Each rotor of a quadcopter stands at the end of an arm. This is the arm's main member, between hub and motor mount.

Distances run from its root end.
- Hub: two plates, 20 mm apart, above and below. M4 screws pass through them at 7 and 43 mm into a block inside the arm.
- Motor mount: two upright cheeks, 20 mm apart, on the flanks. An M3 bolt crosses them at 205 mm, at mid-height. Four 6 mm standoffs join them, one above and one below the arm at 178 and at 208 mm; they bear on it and carry the bending.
- Three 3 mm motor leads run inside. They enter one flank at 78 mm through a rubber grommet for a 12 mm hole, and leave at the end through a nylon bush, which lines the last 12 mm and keeps them off the sawn edge and the M3 bolt. Two arms take them in on the left, two on the right.
- The motor's plate begins at 216.5 mm.
- Worst load: 450 N upward at 283.5 mm, in a landing, without a lasting bend.
- Outdoors; 16,000 a year.

The landing decides the section. At the outer hub screw the moment is 450 N x 240.5 mm = 108 N m. Plates and cheeks fix the outside at 20 x 20 mm, and the leads want it hollow, so a square tube follows.

In 6061-T6 with a 1.5 mm wall, the section modulus through the two 4.5 mm screw holes is 513 mm³, and the stress 211 MPa. The alloy yields at about 240. A 1 mm wall would reach 293 MPa and stay bent.

The tube is stock, sawn to 211 mm, which stops 5.5 mm short of the motor's plate. The holes are drilled in a jig. The grommet's hole is at mid-height of one flank, where bending stress is lowest. Everything else is symmetrical about the tube's axis, so turning the tube over changes a left-hand arm into a right-hand one. Black anodising protects it outdoors.

The model, in build123d:

```python
"""Arm tube. Along x from its root end."""

from build123d import *

M3_CLEAR = 3.4
M4_CLEAR = 4.5
TUBE, TUBE_WALL, TUBE_CORNER = 20, 1.5, 1
TUBE_BORE = TUBE - 2 * TUBE_WALL
TUBE_FROM, TUBE_TO = 57, 268
ROOT_SCREWS = (64, 100)
GROMMET_R = 135
GROMMET_HOLE = 12
LOCK_BOLT_R = 262

with BuildPart() as tube:
    with BuildSketch(Plane.YZ):
        RectangleRounded(TUBE, TUBE, TUBE_CORNER)
        Rectangle(TUBE_BORE, TUBE_BORE, mode=Mode.SUBTRACT)
    extrude(amount=TUBE_TO - TUBE_FROM)
    with Locations([(r - TUBE_FROM, 0) for r in ROOT_SCREWS]):
        Hole(M4_CLEAR / 2)
    with Locations(Plane.XZ):
        with Locations((LOCK_BOLT_R - TUBE_FROM, 0)):
            Hole(M3_CLEAR / 2)
        with Locations((GROMMET_R - TUBE_FROM, 0, -TUBE / 2)):
            Hole(GROMMET_HOLE / 2, 2 * TUBE_WALL)

result = tube.part
```
